The left wheel drive of a robot vacuum cleaner drops into its bay from below, and this cover keeps it there. Datum: floor under the body's centre; x left, y rearward, z up, mm.

- Opening in the flat underside (z 14): x 61 to 93.3, y 6.2 to 94.8, with a round-ended bay 11.6 wide running forward to a screw boss at (77.5, 2), face at z 18, for a 2.6 screw.
- Behind the opening stands a wall, y 94.8 to 96.8, top z 17.8.
- Gearbox, axis along x at y 37, z 31: a drum of radius 22.5, 8 either side of x 77.5, and cheeks of radius 16.5 to 14 either side.
- The drum may show through; nothing else lower than z 8.
- Drive and wheel weigh 130 g; 200 N in a dropped parcel.
- One screw at most, for service. 100,000 a year.

One screw means the other end has to hook. A hook 16 mm wide goes over the wall behind the opening, the cover swings up, and the screw closes the front tab. 

The plate is 1.8 mm thick and flush with the underside. The drum needs more depth than there is, so it comes through a slot with 0.3 mm of play. Bulges on both sides follow the gearbox at a radius of 19.5 and reach down to z 11.5, so edges of rugs slide past.

Four ribs 5 mm high run along the inside. They are cut to the gearbox's cheeks, so they cradle it and stiffen the plate elsewhere. The tab rises as a cup to z 18, and the screw's head is sunk in it. The strips beside the drum, 7 mm wide and 3 thick, can't carry 200 N alone: that makes 200 MPa. The packing must bear on the wheel too.

CAD program (build123d, mm):

```python
"""Drive cover left."""

import functools
from build123d import *

WALL = 2
THIN = 1.6
LEAST_DRAFT = 0.6
THIN_COVE = THIN / 2
SEAM_GAP = 0.3  # round covers and lids
CLEAR_D = 2.9
HEAD_ROOM_D = 5.8
BELLY_Z = 14
AXLE_Y = 37
TYRE_D = 62
AXLE_Z = TYRE_D / 2
DRIVE_X, DRUM_R, DRUM_HALF = 77.5, 22.5, 8
CHEEK_R, CHEEK_HALF = 16.5, 14
DRIVE_COVER_X, DRIVE_COVER_Y, COVER_T = (61.3, 93), (6.5, 94.5), 1.8
DRIVE_TAB_Y, DRIVE_TAB_W, DRIVE_CUP_Z, BULGE_R = 2, 11, 18, 19.5
COVER_RIB_XS, COVER_RIB_Y, COVER_RIB_H = (9.2, 13), (14, 90), 5
NOZZLE_Z = 6


def rect(x0, x1, y0, y1, radius=0):
    with BuildSketch() as plan:
        with Locations(((x0 + x1) / 2, (y0 + y1) / 2)):
            Rectangle(abs(x1 - x0), abs(y1 - y0))
        if radius:
            fillet(plan.vertices(), radius)
    return plan.sketch


def discs(diameter, *centres):
    with BuildSketch() as plan:
        with Locations(*(centres or [(0, 0)])):
            Circle(diameter / 2)
    return plan.sketch


def link(start, end, width):
    """A bar with round ends between two centres."""
    with BuildSketch() as plan:
        SlotCenterPoint((Vector(start) + Vector(end)) / 2, end, width)
    return plan.sketch


def figure(*corners):
    """A polygon; a corner's third number is its radius."""
    with BuildSketch() as plan:
        with BuildLine():
            Polyline([corner[:2] for corner in corners], close=True)
        make_face()
        for x, y, radius in (corner for corner in corners if len(corner) == 3):
            fillet(plan.vertices().sort_by_distance((x, y, 0))[0], radius)
    return plan.sketch


def several(sketches):
    return Sketch([face for sketch in sketches for face in sketch.faces()])


def pad(sketch, start, end, draft=LEAST_DRAFT, mode=Mode.ADD, on=Plane.XY):
    """Extrudes a sketch from one height to another. The draft narrows it on its way."""
    faces = [face if face.normal_at().Z > 0 else -face for face in sketch.faces()]
    prisms = extrude(faces, abs(end - start), taper=draft, mode=Mode.PRIVATE).solids()
    prisms = [prism if prism.center().Z * (end - start) > 0 else prism.mirror(Plane.XY) for prism in prisms]
    add([on.location * Pos(Z=start) * prism for prism in prisms], mode=mode)


def pocket(sketch, start, end, draft=LEAST_DRAFT, on=Plane.XY):
    pad(sketch, start, end, draft, Mode.SUBTRACT, on)


SIDES = (1, -1)


def drive_cover_plan(grow):
    (x0, x1), (y0, y1) = DRIVE_COVER_X, DRIVE_COVER_Y
    tab = link((DRIVE_X, DRIVE_TAB_Y), (DRIVE_X, y1 / 2), DRIVE_TAB_W + 2 * grow)
    return rect(x0 - grow, x1 + grow, y0 - grow, y1 + grow, 2 + grow) + tab


@functools.cache
def make_drive_cover_left():
    (x0, x1), rear, top = DRIVE_COVER_X, DRIVE_COVER_Y[1], BELLY_Z + COVER_T
    axle = (AXLE_Y, AXLE_Z)
    with BuildPart() as bulges:
        pad(several([rect(x0 + 0.7, DRIVE_X - DRUM_HALF - SEAM_GAP, 0, rear), rect(DRIVE_X + DRUM_HALF + SEAM_GAP, x1 - 0.2, 0, rear)]), BELLY_Z, NOZZLE_Z, 2)
        pad(discs(2 * BULGE_R, axle), x0, x1, 0, Mode.INTERSECT, Plane.YZ)
    with BuildPart() as cover:
        pad(drive_cover_plan(0), top, BELLY_Z, 2)
        pad(discs(DRIVE_TAB_W - 2, (DRIVE_X, DRIVE_TAB_Y)), top, DRIVE_CUP_Z, 0)
        add(bulges.part)
        pad(several(rect(DRIVE_X + way * x - 0.7, DRIVE_X + way * x + 0.7, *COVER_RIB_Y) for way in SIDES for x in COVER_RIB_XS), top, top + COVER_RIB_H)  # they cradle the gearbox
        pocket(discs(2 * CHEEK_R + 0.1, axle), DRIVE_X - CHEEK_HALF - 0.3, DRIVE_X + CHEEK_HALF + 0.3, 0, Plane.YZ)
        pocket(discs(2 * (CHEEK_R + THIN_COVE), axle), DRIVE_X - DRUM_HALF - THIN_COVE, DRIVE_X + DRUM_HALF + THIN_COVE, 0, Plane.YZ)  # clears the coves of the cheeks
        pocket(discs(2 * (DRUM_R + SEAM_GAP), axle), DRIVE_X - DRUM_HALF - SEAM_GAP, DRIVE_X + DRUM_HALF + SEAM_GAP, 0, Plane.YZ)
        hook = figure((rear - THIN, top), (rear, top), (rear + 0.1, top + WALL + 0.1), (rear + 1.7, top + WALL + 0.1), (rear + 1.7, top + 3.2), (rear - THIN + 0.1, top + 3.5))
        pad(hook, DRIVE_X - 8, DRIVE_X + 8, 0, on=Plane.YZ)
        pocket(discs(HEAD_ROOM_D, (DRIVE_X, DRIVE_TAB_Y)), BELLY_Z, DRIVE_CUP_Z - THIN, 0)
        pocket(discs(CLEAR_D, (DRIVE_X, DRIVE_TAB_Y)), BELLY_Z, DRIVE_CUP_Z, 0)
    return cover.part


result = make_drive_cover_left()
```
